- Closes the rear of a servo motor over its encoder and carries the encoder's connector. IP65; about 90 °C inside.
- Datum: joint face with the rear bracket, on the shaft's axis; z rearward, y up. Millimetres.
- Bracket: 60 square face; round deck 50 across and 3.6 high, with an O-ring 48 × 1.5 in a 48 mm groove, z 0.6 to 2.6.
- Threads for four M3 screws at (−16.5, 27) and each quarter turn.
- Four screw heads on the joint face, 5.6 across and 3.2 high, at (16.5, 27) and each quarter turn.
- Encoder: 45 across; highest parts and wires at z = 19.5.
- Connector: bonded on a flat at y = 30, over x −3.5 to 19.5 and z 1.3 to 23. Six wires pass down from it.
- A straight key needs 9 mm clear round (±24.75, ±24.75).
- Room to z = 40. Yearly need: 60,000.

One moulding can seal, clear the screw heads and carry the connector without any machining, so I take flame-retardant PBT with glass.

The round wall is 53.2 outside at the joint and 50.2 inside, round the deck. That squeezes the 1.5 mm O-ring into 1.1 mm, or 27%, and a flared mouth leads the ring in. The end wall is 1.8 thick with its inner face at 23.6, about 4 mm above the wires.

A 2.3 mm flange covers the bracket's face. It thickens to 4.7 mm ears under the cover screws, and is notched round the other four heads with 0.7 mm or more to spare.

The tool opens along the axis. The connector's turret faces sideways, so a slide forms its top and its inside, with 1.8 mm walls. The turret stops at x = 19.5, which leaves the key its way.

The part in CadQuery (millimetres):

```python
"""Encoder cover."""

import math
import cadquery as cq

FRAME, FLAT = 60, 39  # across the flats; width of a flat
RECESS_R, EDGE_R = 5, 0.5
DRAFT = 1
COVER_L = 25.4
SCREW_SIDE, SCREW_OUT = 16.5, 27  # each corner has a tie screw on one side and a cover screw on the other
M3_CLEAR = 3.4
DECK_D = 50
DECK_H = 3.6
COVER_D, COVER_WALL, COVER_PLAY, COVER_EDGE_R = 53.2, 1.8, 0.2, 0.5
COVER_LEAD = (0.5, 0.9)  # it leads the O-ring in
COVER_FLANGE_T, EAR_T, EAR_FROM = 2.3, 4.7, 13
NOTCH_X, NOTCH_Y, NOTCH_L = 12.8, 23.5, 4.2  # room for a tie screw's head
TURRET_LEFT, TURRET_RIGHT, TURRET_FRONT, TURRET_REAR, TURRET_R = -3.5, 19.5, 1.3, 23, 2.5


def tan(degrees):
    return math.tan(math.radians(degrees))


def turned(x, y, degrees):
    """The point (x, y) turned about the origin."""
    c, s = math.cos(math.radians(degrees)), math.sin(math.radians(degrees))
    return (x * c - y * s, x * s + y * c)


QUARTERS = (0, 90, 180, 270)
COVER_SCREWS = [turned(-SCREW_SIDE, SCREW_OUT, a) for a in QUARTERS]
RECESS_AT = FLAT / 2 + (FRAME - FLAT) / 2 * tan(DRAFT)
FRAME_QUARTER = [(FRAME / 2, -FLAT / 2), (FRAME / 2, FLAT / 2), (RECESS_AT, RECESS_AT)]
FRAME_CORNERS = [turned(x, y, a) for a in QUARTERS for x, y in FRAME_QUARTER]
COVER_BORE_R = (DECK_D + COVER_PLAY) / 2
COVER_FLOOR = COVER_L - COVER_WALL
COVER_ROOM = [
    (0, 0), (COVER_BORE_R + COVER_LEAD[0], 0), (COVER_BORE_R, COVER_LEAD[1]), (COVER_BORE_R, DECK_H),
    (COVER_BORE_R - (COVER_FLOOR - DECK_H) * tan(DRAFT), COVER_FLOOR - 0.6), (COVER_BORE_R - 1, COVER_FLOOR), (0, COVER_FLOOR),
]


def on_quarters(body):
    """The body and its copies on the other three sides."""
    bodies = body
    for a in QUARTERS[1:]:
        bodies = bodies.union(body.rotate((0, 0, 0), (0, 0, 1), a))
    return bodies


def make_frame(height):
    """The square with its four recessed corners."""
    return (
        cq.Workplane("XY")
        .polyline(FRAME_CORNERS).close()
        .extrude(height)
        .edges("|Z").filter(lambda e: math.hypot(e.Center().x, e.Center().y) > FRAME / 2)
        .fillet(EDGE_R)
        .edges("|Z").filter(lambda e: math.hypot(e.Center().x, e.Center().y) < FRAME / 2)
        .fillet(RECESS_R)
    )


def turret_plan(inset=0, notched=True):
    """The encoder connector's turret from above; y is the distance behind the cover's joint, taken negative."""
    lean = (TURRET_REAR - NOTCH_L) * tan(DRAFT)
    left, right, front, rear = TURRET_LEFT + inset, TURRET_RIGHT - inset, -TURRET_FRONT - inset, inset - TURRET_REAR
    notch = [(right, -NOTCH_L - inset), (NOTCH_X - inset, -NOTCH_L - inset), (NOTCH_X - inset, front)]
    points = [(left, front), (left + lean, rear), (right - lean, rear), *(notch if notched else [(right, front)])]
    return (
        cq.Sketch()
        .polygon([*points, points[0]])
        .vertices("<Y")
        .fillet(max(TURRET_R - inset, 0.8))
        .reset()
    )


TURRET_PLANE = cq.Plane(origin=(0, FRAME / 2, 0), xDir=(1, 0, 0), normal=(0, 1, 0))  # on the encoder cover


def cover_window():
    """The turret's inside, which a slide forms."""
    depth = FRAME / 3
    mouth = turret_plan(COVER_WALL).faces().val().outerWire()
    end = mouth.offset2D(-depth * tan(DRAFT), "intersection")[0].translate(cq.Vector(0, 0, -depth))
    window = cq.Solid.makeLoft([mouth, end])
    return cq.Workplane(obj=window.moved(TURRET_PLANE.location))


def make_encoder_cover():
    cover = (
        cq.Workplane("XY")
        .circle(COVER_D / 2)
        .extrude(COVER_L, taper=DRAFT)
        .edges(">Z")
        .fillet(COVER_EDGE_R)
    )

    # flange with its ears
    ear_w = 2 * (SCREW_SIDE - EAR_FROM) + 0.2
    ear = (
        cq.Workplane("XY")
        .box(ear_w, FLAT / 2, EAR_T, centered=False)
        .translate((-EAR_FROM - ear_w, FLAT / 2 + 1, 0))
    )
    slab = cq.Workplane("XY").rect(2 * FRAME, 2 * FRAME).extrude(COVER_FLANGE_T)
    cover = cover.union(make_frame(EAR_T).intersect(slab.union(on_quarters(ear))))

    # turret
    turret = cq.Workplane(TURRET_PLANE).placeSketch(turret_plan(notched=False)).extrude(-FRAME / 3)
    cover = cover.union(turret)

    # notches for the tie screws
    notch = (
        cq.Workplane("XY")
        .box(FLAT / 2, FLAT / 2, NOTCH_L, centered=False)
        .translate((NOTCH_X, NOTCH_Y, 0))
    )
    cover = cover.cut(on_quarters(notch))

    # inside
    room = cq.Workplane("XZ").polyline(COVER_ROOM).close().revolve(360, (0, 0, 0), (0, 1, 0))
    cover = cover.cut(room).cut(cover_window())

    # cover screws
    screws = cq.Workplane("XY").pushPoints(COVER_SCREWS).circle(M3_CLEAR / 2).extrude(COVER_L, both=True)
    return cover.cut(screws)


result = make_encoder_cover()
```
